Shoulder armour, a forearm guard and a 20 g shield all hang on this outer half of a toy robot's left arm. With the forearm level, and measured forward and up from the shoulder's axis in mm, the armour has a 10.06 x 3.06 mm socket just outside the arm's seam, whose mouth is 26 mm from the axis in a direction 14° back from upright; the guard has 4 mm pegs at 20.5, -41.0 and 52.2, -45.5, straight from 10 to 7.4 mm off the seam and bevelled from there to their tips at 7.1; and the shield's 9.4 mm stem, which tapers from 9.6 at the knuckles to 9.3 at its end, enters the fist from the front on the seam at -45.5, ends at 77 forward and has 0.75 mm notches above and below at 82.5. The inner half takes 2.6 mm screws at 28, -38; 65, -46; and 11.6, 11.6, through tubes that lap 0.8 mm over this half's bosses, beyond the seam at the last and on this side of it at the others; a child must be able to pull the shield out and push it back, and 100,000 arms are made yearly.

One ABS shell that opens away from the seam can carry all three. Its walls are 1.4 mm, and it holds the screw bosses, so the heads stay on the inner side.

For the armour, a flat peg of 10 x 3 mm rises along the seam, leaning back 14°. On the parting plane it needs no slide, and its shoulders take the armour's weight. The guard's pegs go into sleeves whose holes are 4.06 mm over a 2.9 mm land, close enough to cement.

The shield has to click. Two thin leaves hang from the palm's walls down to the seam, one above the stem and one below. They reach 0.6 mm into its notches, and their sloping flanks let a child pull the stem free. The hole at the knuckles is 9.7 mm across, and a rib further in guides the stem's end, so the shield doesn't wobble.

The model, in build123d:

```python
"""Left arm outer. x runs forward and y up from the shoulder's axis, so that a Z in a name means a height; the seam is z = 0.

It is drawn toward +z and mirrored at the end, so that its outside lies toward -z.
What serves a rifle is for the right arm and isn't used here.
"""

import math
from itertools import combinations
from build123d import *

WALL, DRAFT, RIB_DRAFT = 1.4, 1.0, 0.6
RIB = 1.2
PLAY = 0.2
SLIP = 0.06
SKY = 70  # higher than any moulding
PILOT_D = 2.2
BOSS_D = 5.4
SPIGOT = 0.8
TONGUE_W, TONGUE_T, LAND = 10, 3, 2.9  # flat pegs that carry the armour, and the length without draft where a peg is cemented
ARM_HALF = 12.6
ARMOUR_TILT = 14


def polar(r, angle, centre=(0, 0)):
    return centre[0] + r * math.cos(math.radians(angle)), centre[1] + r * math.sin(math.radians(angle))


def flip(points):
    return [(-p[0], *p[1:]) for p in points]


def whole(half):
    """A symmetric outline or set of corners from its right half."""
    return half + flip([p for p in half[::-1] if p[0]])


def rect(x0, x1, y0, y1, *radius):
    return [(x0, y0, *radius), (x1, y0, *radius), (x1, y1, *radius), (x0, y1, *radius)]


def turn(points, angle):
    c, s = polar(1, angle)
    return [(p[0] * c - p[1] * s, p[0] * s + p[1] * c, *p[2:]) for p in points]


def shift(points, dx, dy):
    return [(p[0] + dx, p[1] + dy, *p[2:]) for p in points]


def shrink(points, by):
    """The outline moved inward; a third number at a corner is its radius."""
    sense = math.copysign(1, sum(a[0] * b[1] - a[1] * b[0] for a, b in zip(points, points[1:] + points[:1])))
    moved = []
    for before, p, after in zip(points[-1:] + points, points, points[1:] + points[:1]):
        a, b = Vector(p[0] - before[0], p[1] - before[1]).normalized(), Vector(after[0] - p[0], after[1] - p[1]).normalized()
        way = (a + b) * (sense * by / (1 + a.dot(b)))
        moved.append((p[0] - way.Y, p[1] + way.X, *(max(r - by * math.copysign(1, sense * a.cross(b).Z), 0.2) for r in p[2:])))
    return moved


def wire(points, z=0.0):
    """A closed outline of lines, rounded where a corner has a radius."""
    spots, corners = [Vector(p[0], p[1], z) for p in points], []
    for before, p, after, given in zip(spots[-1:] + spots, spots, spots[1:] + spots[:1], points):
        if len(given) < 3:
            corners.append([p])
            continue
        a, b, r = (before - p).normalized(), (after - p).normalized(), given[2]
        half = math.acos(a.dot(b)) / 2
        corners.append([p + a * (r / math.tan(half)), p + (a + b).normalized() * (r / math.sin(half) - r), p + b * (r / math.tan(half))])
    edges = []
    for corner, following in zip(corners, corners[1:] + corners[:1]):
        edges += [Edge.make_three_point_arc(*corner)] if len(corner) > 1 else []
        edges.append(Edge.make_line(corner[-1], following[0]))
    return Wire(edges)


def lumps(*shapes):
    """The solids of shapes and of lists of shapes."""
    return [s for shape in shapes if shape is not None for s in (lumps(*shape) if isinstance(shape, (list, tuple)) else shape.solids())]


def fused(*shapes):
    first, *rest = lumps(*shapes)
    return lumps(first.fuse(*rest)) if rest else [first]


def less(shapes, *tools):
    return lumps([s.cut(*lumps(*tools)) for s in lumps(shapes)]) if lumps(*tools) else lumps(shapes)


def prism(outline, z0, z1, draft=DRAFT, true_at=None):
    """An extrusion that narrows by its draft from z0 to z1; the outline holds at z0, or at true_at."""
    if not draft:
        return Solid.extrude(Face(wire(outline, z0)), (0, 0, z1 - z0))
    lean = math.tan(math.radians(draft)) * math.copysign(1, z1 - z0)
    return Solid.make_loft([wire(shrink(outline, lean * (z - (z0 if true_at is None else true_at))), z) for z in (z0, z1)], ruled=True)


def taper(length):
    return abs(length) * math.tan(math.radians(RIB_DRAFT))


def post(x, y, d, z0, z1, draft=0.0):
    """A round boss, pin or hole that is d across at z0 and narrows by its draft toward z1."""
    base, length = Plane((x, y, z0), x_dir=(1, 0, 0), z_dir=(0, 0, z1 - z0)), abs(z1 - z0)
    if not draft:
        return Solid.make_cylinder(d / 2, length, base)
    return Solid.make_cone(d / 2, d / 2 - length * math.tan(math.radians(draft)), length, base)


def turned(profile, x=0.0, y=0.0, z=0.0):
    """A profile (radius, z) revolved about an upright axis."""
    return Pos(x, y, z) * Solid.revolve(Plane.XZ * Face(wire(profile)), 360, Axis.Z)


def barrel(profile, at, way="x", full=False):
    """A profile (length, radius) revolved about a line in the parting plane: the half above it, or all of it."""
    solid = Solid.revolve(Rot(-90 * full, 0, 0) * Face(wire(profile)), 360 if full else 180, Axis.X)
    return Pos(0, at, 0) * solid if way == "x" else Pos(at, 0, 0) * Rot(0, 0, 90) * solid


def spike(x, y, z, r, high):
    return turned([(0, -1), (r + 0.1, -1), (r, 0), (r / 4, high, r / 4), (0, high)], x, y, z)


def dot(a, b):
    return a[0] * b[0] + a[1] * b[1] + a[2] * b[2]


def facets(corners):
    """The planes (normal, distance) of a faceted block: its roof over the corners, and drafted sides round them."""
    roof, sides = [], []
    for a, b, c in combinations(corners, 3):
        p, q = [[v - u for u, v in zip(a, other)] for other in (b, c)]
        n = (p[1] * q[2] - p[2] * q[1], p[2] * q[0] - p[0] * q[2], p[0] * q[1] - p[1] * q[0])
        area = math.hypot(*n)
        if abs(n[2]) > 0.04 * area > 0:
            n = [v / math.copysign(area, n[2]) for v in n]
            if all(dot(n, k) <= dot(n, a) + 1e-6 for k in corners):
                roof.append((round(area, 6), n, dot(n, a)))
    for a, b in combinations(corners, 2):
        length = math.hypot(b[0] - a[0], b[1] - a[1])
        for way in (1, -1) if length else ():
            n = (way * (b[1] - a[1]) / length, way * (a[0] - b[0]) / length, 0)
            if all(dot(n, k) <= dot(n, a) + 1e-6 for k in corners):
                c, s = polar(1, DRAFT)
                n = (n[0] * c, n[1] * c, s)
                sides.append((round(length, 6), n, max(dot(n, k) for k in corners)))
    planes = []
    for size, n, d in sorted(sides, reverse=True) + sorted(roof, reverse=True):
        if all(dot(n, m) < 0.998 or size == other and dot(n, m) < 1 - 1e-9 for other, m, _ in planes):  # facets within 3.6 degrees are one
            planes.append((size, n, d))
    return [plane[1:] for plane in planes]


def block(corners, inset=0.0, blend=0.0, floor=0.0):
    """A faceted armour block that stands on the parting plane under its corners (x, y, z), its edges blended.
    With an inset it is the room inside, which runs on below the floor; with a negative one, a skin outside."""
    floor -= inset > 0
    radius = blend - inset if blend - inset > 0.3 and blend else 0
    planes = [(n, d - inset - radius) for n, d in facets(corners)] + [((0, 0, -1), (blend + 2 if radius else 0) - floor)]
    faces = []
    for k, (n, d) in enumerate(planes):
        flat = Plane(Vector(*n) * d, z_dir=n)
        ring = [tuple(flat.from_local_coords((u, v))) for u, v in rect(-900, 900, -900, 900)]
        for m, e in planes[:k] + planes[k + 1:]:
            kept = []
            for p, q in zip(ring, ring[1:] + ring[:1]):
                s, t = dot(m, p) - e, dot(m, q) - e
                kept += [p] if s <= 0 else []
                kept += [tuple(u + (v - u) * s / (s - t) for u, v in zip(p, q))] if s * t < 0 else []
            ring = kept
        ring = [p for p, q in zip(ring, ring[1:] + ring[:1]) if math.dist(p, q) > 1e-6]
        faces += [Face(Wire.make_polygon(ring))] if len(ring) > 2 else []
    solid = Solid(Shell(faces))
    return lumps(solid.offset_3d([], radius, kind=Kind.ARC).split(Plane.XY.offset(floor)))[0] if radius else solid


def slab(outline, high, bevel=0.0, drop=None):
    """The corners of a flat-topped block with a bevelled edge."""
    rim = [(x, y, high - (bevel if drop is None else drop)) for x, y in outline]
    return rim + [(x, y, high) for x, y in shrink(outline, bevel)] if bevel else rim


def room(bodies, *kept):
    """The inside of a shell, less the bosses and ribs that stay in it."""
    return less(fused(bodies), *kept)


def stubs(*kept):
    """What stands of bosses and ribs beyond the parting plane."""
    return lumps([s.split(Plane.XY, keep=Keep.BOTTOM) for s in lumps(*kept) if s.bounding_box().min.Z < -0.01])


def rib(x0, x1, y0, y1, tip):
    """A rib that hangs from the inside of a shell down to its tip."""
    return prism(rect(x0, x1, y0, y1), tip, SKY, -RIB_DRAFT)


def pilot(x, y, mouth, floor):
    """The hole in which a screw cuts its thread, with a lead-in."""
    way, r = math.copysign(1, floor - mouth), PILOT_D / 2
    return turned([(0, mouth - way), (r + 0.3, mouth - way), (r + 0.3, mouth), (r, mouth + 0.4 * way), (r - taper(floor - mouth), floor), (0, floor)], x, y)


def peg_hole(x, y, d, mouth, land, floor):
    """A drafted hole in which a peg is cemented over a land, which begins at that level."""
    way, r = math.copysign(1, floor - mouth), (d + SLIP) / 2
    end = land + way * LAND
    return turned([(0, mouth), (r + taper(land - mouth), mouth), (r, land), (r, end), (r - taper(floor - end), floor), (0, floor)], x, y)


def boss(x, y, tip):
    """A screw boss that hangs from the inside of a shell, cored to the wall."""
    spigot = [(BOSS_D / 2 - 0.05, tip), (BOSS_D / 2, 0)] if tip < 0 else [(BOSS_D / 2, tip)]
    return less(turned([(0, tip), *spigot, (BOSS_D / 2 + taper(SKY - tip), SKY), (0, SKY)], x, y), pilot(x, y, tip, SKY + 1))


def tongue(root, shoulder, tip):
    """A flat peg along y on the parting plane, with shoulders and a lead-in."""
    half = TONGUE_W / 2
    return whole([(half + 1.5, root), (half + 1.5, shoulder), (half, shoulder), (half, tip - 0.8), (half - 0.6, tip)])


FIST_Z, FIST_FRONT, FIST_TOP = -45.5, 92, -33.5
ARM_SCREWS = [(28, -38, 0), (65, -46, 0), (11.6, 11.6, -SPIGOT)]
SHOULDER_BLOCK = turn([(-16.5, -14), (19.5, -14), (19.5, 9), (11, 19), (-8, 19), (-16.5, 9)], ARMOUR_TILT)
SHOULDER_LIP = turn(rect(-17.1, 20.1, -14.5, -12.3), ARMOUR_TILT)
UPPER_ARM = [(-10.5, -12), (17, -2), (27.5, -22), (40, -50), (32, -57.3), (22, -55.5), (14, -48), (1, -30)]
BICEPS = [(17, -7), (22, -8), (28.5, -21), (20, -25)]
ELBOW = [polar(12, a, (35, -38)) for a in range(0, 360, 30)]
FOREARM = [(22, -33.5), (66, -33.5), (66, -57), (30, -57.6), (22, -55)]
CUFF = rect(62, 72.5, -58.5, -32.3)
PALM = rect(67, 88.5, -57, FIST_TOP)
FINGERS = [rect(77, FIST_FRONT, z, z + 4.8) for z in (-57.2, -51, -44.8, -38.6)]
KNUCKLE_BED = [(x, z, w) for x, w in ((77, 11.6), (85.7, 11.6), (FIST_FRONT - 0.7, 5.2)) for z in (-56.8, FIST_TOP - 0.5)]
FIST_LINES = [rect(x, x + 1.1, -58.5, -56.6) for x in (78.6, 82)]
ARM_DOME = [(0, 10), (12.2, 10), (12, 14.4, 0.8), (10.4, 14.6), (10.2, 21.5, 6), (3.6, 27.6, 4), (0, 28)]
ARM_DOME_ROOM = [(0, 5), (8.8, 5), (8.5, 20.6, 4.6), (3, 26), (0, 26.3)]
DOME_AT = (1, 2)
GUARD_PIVOT, GUARD_Z, GUARD_TILT, GUARD_PEG_AT, GUARD_PEG_D = 70, -48, 8, (20, 52), 4  # the pegs
GUARD_PEGS = [polar(y - GUARD_PIVOT, -GUARD_TILT, (GUARD_PIVOT, GUARD_Z)) for y in GUARD_PEG_AT]
RIFLE_AT, GRIP_W, GRIP_T, GRIP_CROWN, GRIP_END, GRIP_NOTCH = 82, 12, 7, 10, -48.5, -41.5
STEM_D = 9.4
STEM_END = 77
STEM_NOTCH = 82.5
LEAF = [(-0.55, -1.6), (0.1, -1.6), (0.6, -1), (0.6, 1), (0.1, 1.6), (-0.55, 1.6)]


def arm_blocks(inset=0.0):
    shapes = [(slab(SHOULDER_BLOCK, ARM_HALF, 1.5), 2), (slab(UPPER_ARM, ARM_HALF - 0.5, 2), 3), (slab(FOREARM, ARM_HALF - 0.3, 2.5), 2),
              (slab(ELBOW, ARM_HALF - 0.8), 3), (slab(CUFF, ARM_HALF + 0.5, 2.2), 1), (slab(PALM, 11.3, 2), 1), (KNUCKLE_BED, 0)]
    return [block(corners, inset, blend) for corners, blend in shapes]


def arm_skin():
    return lumps(arm_blocks(), block(slab(SHOULDER_LIP, ARM_HALF + 0.2), 0, 0.8), block(slab(BICEPS, 9.5, 1.5)), [block([(x, z, 12.3 if x < 80 else 5.5) for x, z in f] + [(86, z, 12.3) for _, z in f[1:3]],
        0, 0.7) for f in FINGERS])


def at_grip(outline):
    """A leaf or notch at the rear edge of the rifle's grip."""
    return shift(outline, RIFLE_AT - GRIP_W / 2, GRIP_NOTCH)


def weapon_socket(right):
    """The guide rib and the leaves that stay in a fist, and the hole for the rifle's grip or the shield's stem."""
    if right:
        hole = shift(rect(-(GRIP_W + PLAY) / 2, (GRIP_W + PLAY) / 2, GRIP_END - 1, FIST_TOP + 3), RIFLE_AT, 0)
        guide = less(rib(RIFLE_AT - 8.2, RIFLE_AT + 8.6, GRIP_END + 2.3, GRIP_END + 2.3 + RIB, 0), prism(hole, -1, (GRIP_T + PLAY) / 2, GRIP_CROWN, 0))
        mouth = shift(rect(-(GRIP_W + PLAY) / 2, (GRIP_W + PLAY) / 2, FIST_TOP - 3.5, FIST_TOP + 3), RIFLE_AT, 0)
        return [guide, prism(at_grip(LEAF), 0, SKY, -RIB_DRAFT)], [prism(mouth, -1, (GRIP_T + PLAY) / 2, GRIP_CROWN, 0)]
    way_in = lambda x0, x1, d: barrel(rect(x0, x1, 0, d / 2), FIST_Z, full=True)
    guide = less(rib(STEM_END + 1, STEM_END + 1 + RIB, FIST_Z - 12, FIST_Z + 11.5, 0), way_in(STEM_END - 1, STEM_END + 4, STEM_D))
    leaves = [prism(shift(turn(shift(LEAF, -STEM_D / 2, 0), way), STEM_NOTCH, FIST_Z), 0, SKY, -RIB_DRAFT) for way in (90, 270)]
    return [guide, leaves], [way_in(STEM_NOTCH + 3, FIST_FRONT + 1, STEM_D + 1.5 * PLAY)]


def arm_tie(half):
    """A rib from the shoulder's screw boss to the wall."""
    return prism(turn(rect(18.3, 21, -half, half), 45), 0, SKY, -RIB_DRAFT)


def arm_outer(right):
    ribs, holes = weapon_socket(right)
    sleeves = [post(x, z, GUARD_PEG_D + 2 * RIB, 6, SKY, -RIB_DRAFT) for x, z in GUARD_PEGS]
    flutes = [shift(turn(rect(3, 13, -0.45, 0.45), 45 * k), *DOME_AT) for k in range(8)]
    with BuildPart() as arm:
        add(arm_skin())
        add([prism(line, 13, 5) for line in FIST_LINES], mode=Mode.SUBTRACT)
        add(less(turned(ARM_DOME, *DOME_AT), less([prism(f, 30, 15.5, 0) for f in flutes],
            turned([(0, 9), (9.9, 9), (9.7, 21.3, 5.6), (3.4, 27.1, 3.6), (0, 27.5)], *DOME_AT))))
        add([spike(81, (f[0][1] + f[2][1]) / 2, 12.3, 2.2, 3.6) for f in FINGERS])
        add(room(arm_blocks(WALL) + [turned(ARM_DOME_ROOM, *DOME_AT)], [boss(*s) for s in ARM_SCREWS], ribs, sleeves, arm_tie(1.9)), mode=Mode.SUBTRACT)
        add(stubs([boss(*s) for s in ARM_SCREWS]) + [prism(turn(tongue(18, 26, 31.7), ARMOUR_TILT), 0, TONGUE_T, 0)])
        add(holes + [peg_hole(x, z, GUARD_PEG_D, 15, 10, 5) for x, z in GUARD_PEGS], mode=Mode.SUBTRACT)
    return arm.part


piece = arm_outer(False)
about = Plane.XY

with BuildPart() as other:
    add(piece)
    mirror(about=about, mode=Mode.REPLACE)

result = other.part
```
